Inside a motor's terminal box, six winding leads meet the installer's supply cable on an insulating base. Design that base.

- Six M5 brass studs, 25 mm long, with hexagon heads 8 mm across flats and 3.5 mm high. They must not turn while nuts are tightened.
- Flat links, 10 mm wide with holes 20 mm apart, join the studs along one row for star, or across the two rows for delta. Two nuts and a lead's lug on each stud keep them 10.2 mm above the base.
- Fixing: two earthed M4 posts 20 mm apart, tapped 9.5 mm deep, their tops 13 mm above the box floor. M4 × 16 screws, heads 8 mm across and 3.1 mm high, on 0.5 mm spring washers.
- Leads 3 mm thick pass underneath and loop up round the edges. Base and loops share 60 × 65 mm.
- 380 V, 9.3 A; at least 4 mm of air between live and earthed metal.
- Warm surroundings; 5,000 a year.

Links that fit both ways fix the studs on a 20 mm square grid, in two rows of three. The two fixing screws go on the centreline, each in the middle of four studs, 14.1 mm away. Between a nut's corner and a screw head that leaves 5.5 mm. Seen from above, a link's edge passes only 1 mm from a screw head, but it lies 10.6 mm higher; laid straight on the base, it would break the 4 mm limit.

Bakelite stays hard under clamped nuts in a warm box, where a thermoplastic would creep. It is compression-moulded, with drafted sides and pockets that open straight up or down.

The base is 36 × 56 × 12 mm, which leaves room at its edges for the lead loops. Each stud's head sits in a hexagonal pocket from below, 8.5 mm across flats, so it cannot spin. The pocket is 7 mm deep: 5 mm of material carries the nut's load, and the head stays 3.5 mm above the underside, away from the leads.

The screws grip 8 mm of thickness and enter the posts by 7.5 mm. Their heads lie in 4 mm deep counterbores, just below the top.

The model, in CadQuery:

```python
"""Terminal block."""

import math

import cadquery as cq

DRAFT = 1.2
BLOCK = (36, 56, 12)
BLOCK_DECK = 5
BLOCK_GRIP = 8
STUD_PITCH = 20
LINK_HOLE = 5.3
STUDS = [(x * STUD_PITCH / 2, y * STUD_PITCH) for x in (-1, 1) for y in (1, 0, -1)]

outline = cq.Sketch().rect(*BLOCK[:2]).vertices().fillet(4)
pockets = (
    cq.Workplane("XY")
    .pushPoints(STUDS)
    .polygon(6, 2 * 4.25 / math.cos(math.pi / 6))
    .extrude(BLOCK[2] - BLOCK_DECK, taper=DRAFT)
)

link_hole = cq.Solid.makeCone(LINK_HOLE / 2 + 0.25, LINK_HOLE / 2, BLOCK[2])
screw_hole = cq.Solid.makeCone(2.5, 2.25, BLOCK_GRIP)
head_recess = cq.Solid.makeCone(
    4.7, 4.8, BLOCK[2] - BLOCK_GRIP, pnt=cq.Vector(0, 0, BLOCK_GRIP)
)

link_holes = (
    cq.Workplane("XY").pushPoints(STUDS).eachpoint(lambda loc: link_hole.moved(loc))
)
screws = cq.Workplane("XY").rarray(1, STUD_PITCH, 1, 2)
screw_holes = screws.eachpoint(lambda loc: screw_hole.moved(loc))
head_recesses = screws.eachpoint(lambda loc: head_recess.moved(loc))

result = (
    cq.Workplane("XY")
    .placeSketch(outline)
    .extrude(BLOCK[2], taper=2)
    .cut(pockets)
    .cut(link_holes)
    .cut(screw_holes)
    .cut(head_recesses)
)
```
